We need a permanent pivot to join the two handles of a bolt cutter, 50,000 a year. It is fitted once and never taken out.

Depths are from the outer face of the front cheek. The front cheek is 4.8 mm thick with a 10 mm hole. Next comes a 12.4 mm slot, holding a 12.1 mm thick tongue, also with a 10 mm hole. The back cheek runs from 17.2 to 22 mm and has an 8 mm hole. Both cheeks belong to one handle and end in a 10 mm radius around the pivot. They are forged, so the front face may stand up to 0.4 mm proud.

The tongue must turn freely through 120° for the life of the tool while pushing sideways with 12 kN. The pivot should stay fast in the handle with the cheeks. The handles are painted after it is fitted, and rain will reach it.

Setting an ordinary rivet would squeeze the fork onto the tongue. This one is stepped: a 9.85 mm shank passes through the front cheek and tongue, and its shoulder seats on the inner side of the back cheek. The 8 mm tail fills that cheek's hole and is set against the shoulder, so only the back cheek is clamped.

The shank leaves 0.15 mm of play for turning. From under the head to the shoulder is 17.7 mm, which leaves 0.5 mm at the front for a thick forging.

The smallest section, the tail, takes 6,000 N/50 mm² = 120 MPa in shear. I cold head the rivet from 23MnB4 and induction-harden only the shank, to 44 HRC, against wear. The tail must stay soft to be set by orbital riveting. Both heads are 13 mm across and 3 mm high, with rounded rims.

The model, in CadQuery:

```python
"""Rivet. As set, its tail filling the back cheek; the origin is under the front head."""

import cadquery as cq

PIN_D = 10
BACK_D = 8
PLAY = 0.15
FORK_T = 22
SLOT_W = 12.4
HEAD_GAP = 0.5  # under the front head: room for a thick forging and its coat
FORK_GRIP = HEAD_GAP + (FORK_T + SLOT_W) / 2  # the shoulder sits on the milled inner side of the back cheek, and cannot pinch the fork
CHEEK_T = (FORK_T - SLOT_W) / 2
RIVET_HEAD_D, RIVET_HEAD_H, RIVET_HEAD_R = 13, 3, 2.5

result = (
    cq.Workplane("XY")
    .circle(RIVET_HEAD_D / 2)
    .extrude(RIVET_HEAD_H)
    .faces("<Z")
    .workplane()
    .circle((PIN_D - PLAY) / 2)
    .extrude(FORK_GRIP)
    .faces("<Z")
    .workplane()
    .circle(BACK_D / 2)
    .extrude(CHEEK_T)
    .faces("<Z")
    .workplane()
    .circle(RIVET_HEAD_D / 2)
    .extrude(RIVET_HEAD_H)
    .edges("<Z or >Z")
    .fillet(RIVET_HEAD_R)
)
```
